- Carries the rotor of a robot's shoulder motor and drives a reducer. Yearly need: 300.
- Positions count from the motor housing's mounting face, positive away from the reducer.
- Reducer socket: bore 20.04 with keyway, open at −30, floor at −60.2.
- Shaft seal 20 × 35 × 7: −28 to −21. Grease lies on the reducer's side.
- Ball bearing 6004 (20 × 42 × 12): −19 to −7.
- Rotor hub: bore 22 with keyway, −6 to 17.
- Housing wall: 33 mm hole, 26 to 28.
- Ball bearing 6805 (25 × 37 × 7): 28 to 35.
- Brake disc: bore 20 with keyway, 39 to 55; behind it a 21 mm hole up to 67.
- Encoder: hollow shaft 10, from 67 to 82; the cover's inside is at 84.
- Keys: 6 × 6 × 14 with round ends.
- Torque 13 N m, about 30 N m at peak; up to 4,300 r/min.

Everything slides on from one end or the other, so the diameters rise to a collar in the middle: 20, 22, then 28 mm, and down again through 25 and 20 to 10. The 28 mm collar, from 17 to 28, stops the rotor hub on one side and the rear bearing on the other, and passes the housing's 33 mm hole.

The bearing seats are 0.01 mm over size for a tight inner ring. The reducer end is 19.98 mm, so it slides into its socket and passes the front bearing freely. It ends 0.2 mm short of the socket's floor, so the bearings take no thrust from it.

Three keyways, 6 wide and 3.5 deep, take the torque. At the reducer 30 N m put 3,000 N on the key: over 2.5 × 8 mm that is 150 MPa, which C45 stands. Shear in the 16.5 mm left under the keyway is about 34 MPa.

The shaft is turned from bar, and the keyways are milled on one side. Turning alone does not do for the seal: at 4,300 r/min its lip runs at 4.5 m/s, wears a groove in soft C45 and leaks along the tool's spiral marks, so that grease reaches the motor. From −29 to −20 the shaft must be induction-hardened to at least 55 HRC and plunge-ground to 19.98 mm, with a roughness of Ra 0.2 to 0.8 µm. The two bearing seats are ground as well, to hold their 0.01 mm.

The model, in build123d:

```python
"""Rotor shaft."""

import math
from build123d import *

SLIP = 0.04
X, Y, Z = Vector(1, 0, 0), Vector(0, 1, 0), Vector(0, 0, 1)
CUT = Mode.SUBTRACT


def sin(degrees):
    return math.sin(math.radians(degrees))


def cos(degrees):
    return math.cos(math.radians(degrees))


def polar(r, angle, centre=(0, 0)):
    return centre[0] + r * cos(angle), centre[1] + r * sin(angle)


def corners(points):
    """Each corner of a polygon as the points where it is entered, passed and left. A third number rounds it (+) or chamfers it (-)."""
    out = []
    for before, here, after in zip([points[-1], *points], points, [*points[1:], points[0]]):
        p, size = Vector(*here[:2]), here[2] if len(here) > 2 else 0
        a, b = (Vector(*before[:2]) - p).normalized(), (Vector(*after[:2]) - p).normalized()
        half = math.acos(max(-1, min(1, a.dot(b)))) / 2
        if size > 0:
            run = size / math.tan(half)
            out.append((p + a * run, p + (a + b).normalized() * (size / math.sin(half) - size), p + b * run))
        else:
            out.append((p - a * size, None, p - b * size))
    return out


def outline(points, plane=Plane.XY):
    """The face inside a polygon with rounded or chamfered corners."""
    clockwise = sum(p[0] * q[1] - q[0] * p[1] for p, q in zip(points, [*points[1:], points[0]])) < 0
    turns, edges = corners(points[::-1] if clockwise else points), []
    for (enter, middle, leave), following in zip(turns, [*turns[1:], turns[0]]):
        if middle is not None:
            edges.append(Edge.make_three_point_arc(enter, middle, leave))
        elif (leave - enter).length > 1e-6:
            edges.append(Edge.make_line(enter, leave))
        if (following[0] - leave).length > 1e-6:
            edges.append(Edge.make_line(leave, following[0]))
    return plane * Face(Wire(edges))


def hull(circles, plane=Plane.XY):
    """The face inside a band round circles (x, y, r), listed anticlockwise."""
    normals = []
    for (x0, y0, r0), (x1, y1, r1) in zip(circles, [*circles[1:], circles[0]]):
        normals.append(math.degrees(math.atan2(y1 - y0, x1 - x0) - math.acos((r0 - r1) / math.hypot(x1 - x0, y1 - y0))))
    edges = []
    for k, (x, y, r) in enumerate(circles):
        enter, leave, (xn, yn, rn) = normals[k - 1], normals[k], circles[(k + 1) % len(circles)]
        edges.append(Edge.make_three_point_arc(*(polar(r, a, (x, y)) for a in (enter, enter + (leave - enter) % 360 / 2, leave))))
        edges.append(Edge.make_line(polar(r, leave, (x, y)), polar(rn, leave, (xn, yn))))
    return plane * Face(Wire(edges))


def front(x):
    """The plane across X: sketch in (Y, Z), extrude toward +X."""
    return Plane.YZ.offset(x)


def spun(profile, way=Z, centre=(0, 0, 0)):
    """The face and the axis that revolve a profile of (radius, distance along the axis)."""
    across = Y if way == X else X
    return outline(profile, Plane(centre, across, across.cross(way))), Axis(centre, way)


KEYS = {14: (5, 3, 2.3), 19: (6, 3.5, 2.8), 20: (6, 3.5, 2.8), 22: (6, 3.5, 2.8)}  # DIN 6885 by shaft: width, depth in the shaft, depth in the hub
KEY_LENGTH = {5: 12, 6: 14}


def key_seat(d, z, less=0):
    """The floor of a keyway toward +x in a shaft along Z, with its middle at z."""
    width, deep, _ = KEYS[d]
    run = (KEY_LENGTH[width] - width) / 2
    return hull([(0, z - run, (width - less) / 2), (0, z + run, (width - less) / 2)], front(d / 2 - deep))


STACK = (-13, 15)
DRIVE_BACK = 35
ENCODER_BACK = 82
DRIVE_BEARING = (25, 37, 7)
NOSE_BEARING = (20, 42, 12)
NOSE_BEARING_Z = -19
SHIELD_END = NOSE_BEARING_Z + NOSE_BEARING[2]
ROTOR_HUB_Z, BRAKE_HUB = (SHIELD_END + 1, STACK[1] + 2), (DRIVE_BACK + 4, DRIVE_BACK + 20)
ROTOR_SHAFT = [
    (0, -60), (9.99, -60, -1), (9.99, NOSE_BEARING_Z - 1), (10.005, NOSE_BEARING_Z), (10.005, SHIELD_END), (11 - SLIP / 2, SHIELD_END, -0.3), (11 - SLIP / 2, ROTOR_HUB_Z[1]), (14, ROTOR_HUB_Z[1]), (14, DRIVE_BACK - DRIVE_BEARING[2]), (12.505, DRIVE_BACK - DRIVE_BEARING[2]), (12.505, DRIVE_BACK + 1, -0.5),
    (10, DRIVE_BACK + 1), (10, BRAKE_HUB[1] + 3, -0.5), (5, BRAKE_HUB[1] + 3), (5, ENCODER_BACK - 3, -0.5), (0, ENCODER_BACK - 3),
]
ROTOR_KEYS = [(20, -50), (22, 7), (20, sum(BRAKE_HUB) / 2)]  # shaft and place: reducer, rotor hub, brake
profile = ROTOR_SHAFT
keys = ROTOR_KEYS

with BuildPart() as shaft:
    revolve(*spun(profile))
    for d, z in keys:
        extrude(key_seat(d, z), KEYS[d][1] + 1, dir=X, mode=CUT)

result = shaft.part
```
